- Quarter of a ring that keeps a large lip seal in its seat at the front of a tunnelling shield, facing the soil. Radii are from the shield's axis.
- Seal: fills radii 1,340 to 1,360, flush with the front of its fixed carrier.
- Carrier: M16 threads, 24 mm deep, on radius 1,395, sixteen round the full ring, the first two 11.25° from the quarter's middle. Other bolt heads begin at radius 1,577.
- A cutter ring turns inside, at radius 1,340. Its legs sweep 32 mm in front of the carrier, out to radius 1,344.
- Load: grease behind the seal at 4 bar while the soil chamber is empty.
- 16 quarters a year.

The clamp has to cover as much of the seal as it can without touching the cutter ring. I set its inner edge at 1,343. It then overlaps 17 of the seal's 20 mm, and the 3 mm gap fills with grease and keeps grit from the lips.

The outer edge is at 1,430, 35 mm beyond the bolts. Four 17.5 mm holes per quarter meet the carrier's threads.

Grease presses on π × 2,700 × 20 mm² with 0.4 MPa, or 68 kN, which is 4.2 kN per bolt. It pushes 80 mm from the outer edge, on which the clamp heels, and the bolts stand only 35 mm from that edge. Each is therefore pulled with 4.2 × 80 / 35 = 9.6 kN, about a tenth of the proof load of an M16 of class 8.8. A 25 mm plate spans the wide bolt pitch stiffly and still passes 7 mm behind the legs. An M16 × 45 bolt leaves 20 mm in the thread. Plasma-cut mild steel is enough, because nothing runs on it. The bolt holes are drilled, as they are narrower than the plate is thick and plasma would leave them tapered.

The part in build123d (millimetres):

```python
"""Outer clamp."""

import math
from build123d import *

CLEAR = {3: 3.4, 5: 5.5, 12: 13.5, 16: 17.5, 20: 22, 24: 26, 30: 33}  # clearance holes
QUARTERS = 4  # the clamp ring is cut in quarters to suit the cutting table
RACE_R = 1340
CLAMP_W = 87
CLAMP_T = 25
CLAMP_BOLT_R = (1130, 1395)
CLAMP_BOLTS = 16
LABYRINTH = 3


def polar(r, angle):
    return r * math.cos(math.radians(angle)), r * math.sin(math.radians(angle))


def spaced(count, first=0.0):
    return [first + 360 * k / count for k in range(count)]


def circle_of(r, count, first=0.5):
    """Points on a circle; the first lies that share of a step from x."""
    return [polar(r, a) for a in spaced(count, first * 360 / count)]


def sector(inner, outer, angle):
    with BuildSketch() as face:
        with BuildLine():
            near, far = (CenterArc((0, 0), r, -angle / 2, angle) for r in (inner, outer))
            Line(near @ 0, far @ 0)
            Line(near @ 1, far @ 1)
        make_face()
    return face.sketch


def holes(d, points):
    """Through holes along z in the piece that is being built."""
    with Locations(*points):
        Cylinder(d / 2, 3000, mode=Mode.SUBTRACT)


inner = RACE_R + LABYRINTH
bolt_r = CLAMP_BOLT_R[1]

with BuildPart() as ring:
    extrude(sector(inner, inner + CLAMP_W, 360 / QUARTERS), amount=CLAMP_T)
    holes(CLEAR[16], circle_of(bolt_r, CLAMP_BOLTS))

result = ring.part
```
